- Finger knob that clamps the column of a laser tripod. Datum: the column's axis, measured outward.
- It turns an M5 × 25 hexagon bolt, 8 mm across flats with a 3.5 mm high head, and must never slip on it.
- The bolt runs through a fixed nut from 16.5 to 21.2 mm. When clamped, its tip presses a shoe at 12.7 mm.
- The hub's boss ends at 24 mm; the knob must not touch it when tight.
- The nearest leg parts lie 27 mm from the bolt's axis, and fingertips need room between.
- The clamp must hold 31 N along the column, with friction of about 0.2 on two faces.
- Used with cold or gloved hands, in dust and rain.
- Quantity: 50,000 a year.

Holding 31 N by friction on two faces takes about 80 N of clamping, which an M5 thread gives at roughly 80 N mm. Fingers manage that easily, so grip and room set the size. Three lobes reach 14.3 mm from the axis, with hollows between them for the fingers. That leaves over 12 mm to the legs.

The knob is PA6-GF30, moulded straight over the bolt. The plastic surrounds the hexagon head, which takes the torque, and 2.5 mm covers it in front. No glue or set screw is needed.

A 12 mm stem reaches along the bolt toward the hub and brings the lobes out to where fingers can turn them. It ends 25.7 mm from the column's axis when tight, 1.7 mm clear of the boss. Its wall round the bolt is only 2.5 to 3 mm, which is thin for an insert.

Each lobe is cored from behind, so the 7 mm thick head does not sink, and the front is slightly dished.

CAD program (FreeCAD, mm):

```python
"""Lock knob. Three lobes, moulded over the bolt, whose head stands on z = 0.

z points outward; when tight, z = 0 lies 37.7 mm from the column's axis.
"""

from math import acos, cos, radians, sin, tan
import FreeCAD as App
import Part
from FreeCAD import Vector

BOLT_D = 5
HEX_AF = 8
HEAD_H = 3.5
KNOB_R = 14.3
KNOB_T = 7
KNOB_WAIST = 7.8
KNOB_SCALLOP = 14
KNOB_STEM = 12
BOLT_L = 25


def polar(radius, angle):
    return Vector(radius * cos(angle), radius * sin(angle), 0)


def hex_bolt(length):
    corners = [polar(HEX_AF / cos(radians(30)) / 2, radians(60 * i)) for i in range(6)]
    outline = Part.makePolygon(corners + corners[:1])
    head = Part.Face(outline).extrude(Vector(0, 0, HEAD_H))
    shank = Part.makeCylinder(BOLT_D / 2, length, Vector(0, 0, -length))
    return head.fuse(shank)


def star(inset):
    """Outline of the knob, drawn in by inset all round."""
    corner = 1.2
    radius = corner - inset
    waist = KNOB_WAIST + KNOB_SCALLOP
    reach = KNOB_R - corner
    # angle between the centres of a scallop and of the rounded corners beside it
    swing = acos(
        (waist**2 + reach**2 - (KNOB_SCALLOP + corner) ** 2) / (2 * waist * reach)
    )
    edges = []
    for a in (radians(60), radians(180), radians(300)):
        rounds = []
        for angle in (a - swing, a + swing):
            centre = polar(reach, angle)
            lip = polar(KNOB_R - inset, angle)
            root = centre + (polar(waist, a) - centre).normalize() * radius
            middle = centre + (lip + root - centre * 2).normalize() * radius
            rounds.append((lip, middle, root))
        (lip1, middle1, root1), (lip2, middle2, root2) = rounds
        tip = polar(KNOB_R - inset, a + radians(60))
        next_lip = polar(KNOB_R - inset, a + radians(120) - swing)
        edges += [
            Part.Arc(lip1, middle1, root1).toShape(),
            Part.Arc(root1, polar(KNOB_WAIST - inset, a), root2).toShape(),
            Part.Arc(root2, middle2, lip2).toShape(),
            Part.Arc(lip2, tip, next_lip).toShape(),
        ]
    return Part.Wire(edges)


top = star(KNOB_T * tan(radians(1))).translated(Vector(0, 0, KNOB_T))
dish = Part.makeSphere(20, Vector(0, 0, KNOB_T + 19), Vector(0, 1, 0))
stem = Part.makeCone(5, 5.5, KNOB_STEM, Vector(0, 0, -KNOB_STEM))
pockets = [
    Part.makeCone(2.7, 2.5, KNOB_T - 2.2, polar(KNOB_R - 5, radians(a)))
    for a in (0, 120, 240)
]

knob = Part.makeLoft([star(0), top], True, True)
top_face = max(knob.Faces, key=lambda face: face.CenterOfMass.z)
knob = knob.makeFillet(0.8, top_face.Edges)
knob = knob.cut(dish).fuse(stem)
for pocket in pockets:
    knob = knob.cut(pocket)
knob = knob.cut(hex_bolt(BOLT_L))

result = knob
Part.show(result)
```
